Under a robot's turret, a corrugated cable conduit of 25.8 mm lies in a ring round the first axis and slides along as the axis turns. At the rear it can sag into the gap between the pedestal and the connector box. Something has to carry it there.

- Datum: the first axis and the base's mounting face.
- The conduit's middle runs at radius 115. Carry it for at least 50° each side of the rear, with up to 10 N at either end.
- The only support is the top of a rib at height 154, 14 mm wide, which runs straight back from the pedestal. It has two M4 threads, at radius 95 and 115.
- Free room: radius 80 to 130, height 154 to 170. Turning parts pass outside it.
- The conduit must not snag or wear, in either direction.
- Dry, with some dust. 300 a year.

A ribbed conduit slides over this for years, so I choose acetal, which is slippery and needs no grease. The shape is flat: a ring segment from radius 86 to 124, reaching 55° each side of the rear, laser-cut from sheet.

It rests only on the 14 mm rib, so each wing overhangs by about 95 mm, measured along its curve. At 8 mm thick and 38 wide, 10 N at the end bends it by 10 x 95³ / (3 x 2,800 x 1,620) = 0.6 mm. Its top is then at height 162, 8 mm below the parts that pass over.

Both ends are bevelled at 30°, 5 mm deep, so the conduit's ribs climb on instead of catching an edge. The corners are rounded to 4 mm. The two M4 screws are countersunk, and their heads lie 0.2 mm below the surface on which the conduit runs.

CAD program (CadQuery, mm):

```python
"""Loop shelf. z = 0 is its underside, which lies on the rib at height 154; the first axis is at x = y = 0, and +y is the rear."""

import math
import cadquery as cq


def polar(radius, angle):
    return radius * math.cos(math.radians(angle)), radius * math.sin(math.radians(angle))


CLEAR = {4: 4.5}
SUNK_HEAD, SUNK_BELOW = 8.96, 0.2  # ISO 10642 M4: its head, and how far that lies below a face on which a conduit runs
SHELF, SHELF_T, SHELF_SPAN, SHELF_RAMP = (86, 124), 8, 55, (30, 5)  # it carries the conduit across the rear: radii, thickness, degrees each way, and angle and depth of its ends' ramps
SHELF_TAPS = [(0, SHELF[0] + 9), (0, SHELF[1] - 9)]


def sector(radii, start, end):
    """A piece of a flat ring, counter-clockwise from the angle start to end."""
    inner, outer = radii
    middle = (start + end) / 2
    return (
        cq.Workplane("XY")
        .moveTo(*polar(outer, start))
        .threePointArc(polar(outer, middle), polar(outer, end))
        .lineTo(*polar(inner, end))
        .threePointArc(polar(inner, middle), polar(inner, start))
        .close()
    )


def skim(face, width, length, depth=8):
    """The stock above a face, over a rectangle."""
    return cq.Workplane(face).rect(width, length).extrude(depth)


shelf = (
    sector(SHELF, 90 - SHELF_SPAN, 90 + SHELF_SPAN)
    .extrude(SHELF_T)
    .edges("|Z")
    .fillet(4)
    .faces(">Z")
    .workplane(origin=(0, 0, SHELF_T))
    .pushPoints(SHELF_TAPS)
    .cskHole(CLEAR[4], SUNK_HEAD + 2 * SUNK_BELOW, 90)
)

for side in (1, -1):
    x, y = polar(sum(SHELF) / 2, 90 + side * SHELF_SPAN)
    out_x, out_y = polar(1, 90 + side * (SHELF_SPAN + 90))  # looks out of the end
    run, fall = polar(1, SHELF_RAMP[0])
    ramp = cq.Plane(
        origin=(x, y, SHELF_T - SHELF_RAMP[1]),
        xDir=(run * out_x, run * out_y, -fall),
        normal=(fall * out_x, fall * out_y, run),
    )
    shelf = shelf.cut(skim(ramp, 6 * SHELF_RAMP[1], 2 * (SHELF[1] - SHELF[0])))

result = shelf
```
